A 16 mm gear motor in a camera head drives a belt, and has to be moved to tension it. This part carries the motor. Measure from the motor's axis and mounting face; y points along the belt, toward the driven axis, nominally 62.6 away.

- Motor: pilot 6 mm, 2 high; two M2 threads at x ±5.5, y 0. Its screw heads are 2 high.
- Pulley on the shaft: a 20 mm flange that starts 5.4 above the face.
- The housing has a pocket, 20.3 wide, from y −19.9 to 10.3, with 3.05 corners. Its floor is level with the motor's face, and has an 18 mm hole about the motor's nominal axis, through which the motor passes.
- Two M3 screws in the housing, at x ±5.5, y −15.4, lock the part and a bearing bracket that stands on it.

Allow 0.7 mm of travel each way. The belt pulls with up to 100 N. Dry gas. 120 a year.

The pocket can guide the motion, so a plain plate is enough. It is 20 wide, with 0.3 mm of play, and 28.8 long, which leaves 0.7 at each end of the pocket. Two slots, 3.4 by 4.8, give the same travel past the locking screws.

The pulley decides the thickness. Its flange covers the motor's screws and starts at 5.4. With 3 mm of plate and 2 mm of screw head, 0.4 is left; a 4 mm plate would touch. Three millimetres carry the 100 N with ease, because the plate lies flat on the pocket's floor and the bracket is clamped on top.

I cut it by laser from 5052 sheet. The pilot hole of 6.1 and the two M2 holes are drilled in a jig, which keeps them true to each other. It can't line the shaft up with its outer bearing, because the M3 screws that hold the bracket have play in their slots. So the bracket's bearing is slid onto the pulley's end while these screws are loose, and they are tightened once the belt is tensioned. The corners have a radius of 3 to follow the pocket.

The part in CadQuery (millimetres):

```python
"""Tilt motor plate."""

import math
import cadquery as cq

CLEAR = {2: 2.4, 2.5: 2.9, 3: 3.4, 4: 4.5, 5: 5.5, 6: 6.6}  # ISO 273 clearance holes
HEAD_MOTOR = dict(d=16, gear=15, can=20, encoder=5, pilot=6, pcd=11, holes=2, thread=2, shaft=3, flat=2.5, reach=15)
ROLL_PLATE_T = 3
TILT_Z = 109
BELT_PITCH = 3
BELT_TEETH = 67
PULLEY_TEETH = (18, 32)
PULLEY_R = [n * BELT_PITCH / (2 * math.pi) for n in PULLEY_TEETH]
BELT_RUNS = BELT_PITCH * BELT_TEETH - math.pi * sum(PULLEY_R)
BELT_CENTRES = (BELT_RUNS + math.sqrt(BELT_RUNS ** 2 - 8 * (PULLEY_R[1] - PULLEY_R[0]) ** 2)) / 4
TILT_MOTOR_Z = TILT_Z - BELT_CENTRES
SLIDE_W = 20
SLIDE_Z = (27.2, 56)
SLIDE_TRAVEL = 0.7
SLIDE_SCREWS = ((5.5, 31), (-5.5, 31))


def slide_slots(z, width, depth):
    """For the two screws that lock the tilt motor. The origin lies on the motor's axis, and y runs toward the driven axis."""
    return (
        cq.Workplane("XY", origin=(0, 0, z))
        .pushPoints([(x, along - TILT_MOTOR_Z) for x, along in SLIDE_SCREWS])
        .slot2D(width + 2 * SLIDE_TRAVEL, width, 90)
        .extrude(-depth)
    )


plate = (
    cq.Workplane("XY")
    .center(0, sum(SLIDE_Z) / 2 - TILT_MOTOR_Z)
    .box(SLIDE_W, SLIDE_Z[1] - SLIDE_Z[0], ROLL_PLATE_T, centered=(True, True, False))
    .edges("|Z")
    .fillet(3)
    .cut(slide_slots(ROLL_PLATE_T, CLEAR[3], ROLL_PLATE_T))
    .faces(">Z")
    .workplane(origin=(0, 0, 0))
    .hole(HEAD_MOTOR["pilot"] + 0.1)
    .polarArray(HEAD_MOTOR["pcd"] / 2, 0, 360, HEAD_MOTOR["holes"])
    .hole(CLEAR[2])
)

result = plate
```
